The display of an outdoor control panel needs a clear pane that survives a thumb pressed on it with 100 N.

The pane drops from the front into a seat of 75.6 x 49.6 mm, 2.3 mm deep, with 1.8 mm corner radii. It rests on a ledge round a 67 x 43 mm opening and must not rattle there. A keypad film is glued across the front of the seat, so the pane must not stand above it. The LCD's glass lies 3 mm behind the ledge's front face and must not be touched. Temperatures run from -10 to 50 °C. Quantity: 20,000 a year.

Clear acrylic, 2 mm thick, laser cut from hard-coated sheet. A flat pane of one thickness needs no mould.

Thickness is settled by the thumb. Over the 67 x 43 mm opening, 100 N at the centre bows the pane by about 0.17 x 100 x 43² / (3000 x 2³) = 1.3 mm, and the LCD is 3 mm away. Bonded to the ledge with 0.1 mm of adhesive, a 2 mm pane sits 0.2 mm below the top of the seat, which allows for sheet that comes out 0.2 mm too thick.

At 75 x 49 mm it has 0.3 mm of play a side. Warming from 20 to 50 °C lengthens it by only 75 x 0.00007 x 30 = 0.16 mm. It rests on 4 mm of ledge at the ends and 3 mm along the sides. The corners have a 1.5 mm radius to suit the seat.

CAD program (FreeCAD, mm):

```python
"""Window."""

import FreeCAD as App
import Part
from FreeCAD import Vector

WINDOW_R = 1.5
PANE_W = 75
PANE_L = 49
PANE_T = 2

pane = Part.makeBox(PANE_W, PANE_L, PANE_T, Vector(-PANE_W / 2, -PANE_L / 2, 0))
upright_edges = [e for e in pane.Edges if abs(e.tangentAt(e.FirstParameter).z) > 0.99]
result = pane.makeFillet(WINDOW_R, upright_edges)

Part.show(result)
```
